- Carries six linear servos by their tails, and holds up the middle of a manipulator's frame on an optical table.
- Datum: the frame's axis, 31 mm above the table, and the servos' seating plane; angles from the top.
- Servo tails: an M3 thread at 13.5 mm out and 5.7 mm to either side of the 0°, 120° and 240° lines. A 2.5 mm peg, 1.8 mm long, lies 5 mm further out.
- Thrust: 20 N a servo, 30 N at stall, either way.
- Three M4 rods on a 21.5 mm radius at 60°, 180° and 300°, clamped between a nut and a 7 mm spacer.
- Four cords pass through the middle, inside a 16 mm circle.
- Servo leads pass rearward, with plugs of 9 x 4 mm.
- Table screws: M6, 18.5 mm behind the seating plane and 75 mm apart. The frame's other screws fix its position lengthwise.
- 5 a year.

Thrust has to go into something stiff that also reaches the table, so this is one angle of 2 mm aluminium 5052-H32 sheet, laser-cut with a single bend of 2 mm inside radius. The rod holes are drilled after bending; their height above the table then doesn't depend on the bend.

Each servo has a 3.2 mm screw hole and a 2.7 mm hole for its peg, which stops it turning. A 17 mm hole lets the cords through with 0.5 mm to spare. Two 16 mm holes low on either side take grommets for the leads.

The upright is 92 mm wide at the foot, for the table screws, and narrows to 44 mm at the top, 53 mm up. The toe runs 30 mm rearward. Its two slots are 9 x 6.6 mm, long along the axis, so they take up the length error of the frame.

The model, in OpenSCAD:

```openscad
// Tail plate. An angle of sheet that carries the six leg servos and stands on the bench. Its origin lies under their seat.

$fn = 96;
eps = 0.01;

AXIS_HEIGHT = 31;                   // the frame's axis above the table
TIE_HOLE = 4.3;
TIE_RADIUS = 21.5;
TIE_ANGLES = [-60, 60, 180];
TAIL_WINDOW = 17;
SEAT_PLAY = 0.2;
M3_HOLE = 3.2;
PAIR_ANGLES = [0, 120, 240];
SERVO_RADIUS = 13.5;
SERVO_SPACING = 11.4;
PEG_D = 2.5;
PEG_AT = 5;
FOOT_THICK = 2;
FOOT_BEND = 2;
FOOT_WIDE = 92;
FOOT_HIGH = 53;
FOOT_TOP = 44;
FOOT_SKIRT = 10;
FOOT_CORNER = 4;
SHELF_DROP = 8;
TOE_LONG = 30;
BENCH_HOLE = 6.6;                   // M6 on the 25 mm grid of an optical table
BENCH_SLOT = 9;
BENCH_GRID = 75;
BENCH_FIRST = 18.5;
GROMMET_AT = [28.5, 18];
GROMMET_HOLE = 16;

// half an outline, as [y, z]
UPRIGHT = [
    [FOOT_WIDE / 2, 0],
    [FOOT_WIDE / 2, FOOT_SKIRT],
    [FOOT_TOP / 2, FOOT_HIGH - SHELF_DROP],
    for (a = [0 : 360 / $fn : 90])
        [FOOT_TOP / 2 - FOOT_CORNER + FOOT_CORNER * cos(a),
         FOOT_HIGH - FOOT_CORNER + FOOT_CORNER * sin(a)]
];

// A place in a plate, at an angle from the top toward the front.
module round_axis(radius, angle) {
    rotate(angle) translate([0, radius]) children();
}

module seat(angle, side, radius = SERVO_RADIUS) {
    rotate(angle) translate([-side * SERVO_SPACING / 2, radius]) children();
}

// The cut holes of an upright that carries the servos by their tails.
module upright_holes() {
    for (angle = PAIR_ANGLES, side = [-1, 1])
        seat(angle, side) {
            circle(d = M3_HOLE);
            translate([0, PEG_AT]) circle(d = PEG_D + SEAT_PLAY);
        }
    for (side = [-1, 1])
        translate([side * GROMMET_AT[0], GROMMET_AT[1] - AXIS_HEIGHT])
            circle(d = GROMMET_HOLE);
}

// An upright as seen from the tip, about the axis.
module upright_sketch() {
    difference() {
        translate([0, -AXIS_HEIGHT])
            polygon([
                each UPRIGHT,
                for (i = [len(UPRIGHT) - 1 : -1 : 0]) [-UPRIGHT[i][0], UPRIGHT[i][1]]
            ]);
        upright_holes();
        circle(d = TAIL_WINDOW);
        for (angle = TIE_ANGLES)
            round_axis(TIE_RADIUS, angle) circle(d = TIE_HOLE);
    }
}

// One face of the bent sheet, as [x, z]; it runs on past the toe and the top.
module bend_sketch(inset) {
    bend = FOOT_BEND + FOOT_THICK;
    offset(r = bend - inset)
        translate([-2 * TOE_LONG, bend])
            square([2 * TOE_LONG - bend, 2 * FOOT_HIGH]);
}

// The foot from above, with rounded toes and slots for the bench screws.
module foot_sketch() {
    difference() {
        offset(r = FOOT_CORNER)
            translate([-TOE_LONG + FOOT_CORNER, -FOOT_WIDE / 2 + FOOT_CORNER])
                square([TOE_LONG, FOOT_WIDE - 2 * FOOT_CORNER]);
        for (side = [-1, 1])
            translate([-BENCH_FIRST, side * BENCH_GRID / 2])
                hull()
                    for (end = [-1, 1])
                        translate([end * (BENCH_SLOT - BENCH_HOLE) / 2, 0])
                            circle(d = BENCH_HOLE);
    }
}

intersection() {
    rotate([90, 0, 0])
        linear_extrude(FOOT_WIDE + 2 * eps, center = true)
            difference() {
                bend_sketch(0);
                bend_sketch(FOOT_THICK);
            }
    translate([-TOE_LONG - eps, 0, AXIS_HEIGHT])
        rotate([90, 0, 90])
            linear_extrude(TOE_LONG + 2 * eps)
                upright_sketch();
    translate([0, 0, -eps])
        linear_extrude(FOOT_HIGH + 2 * eps)
            foot_sketch();
}
```
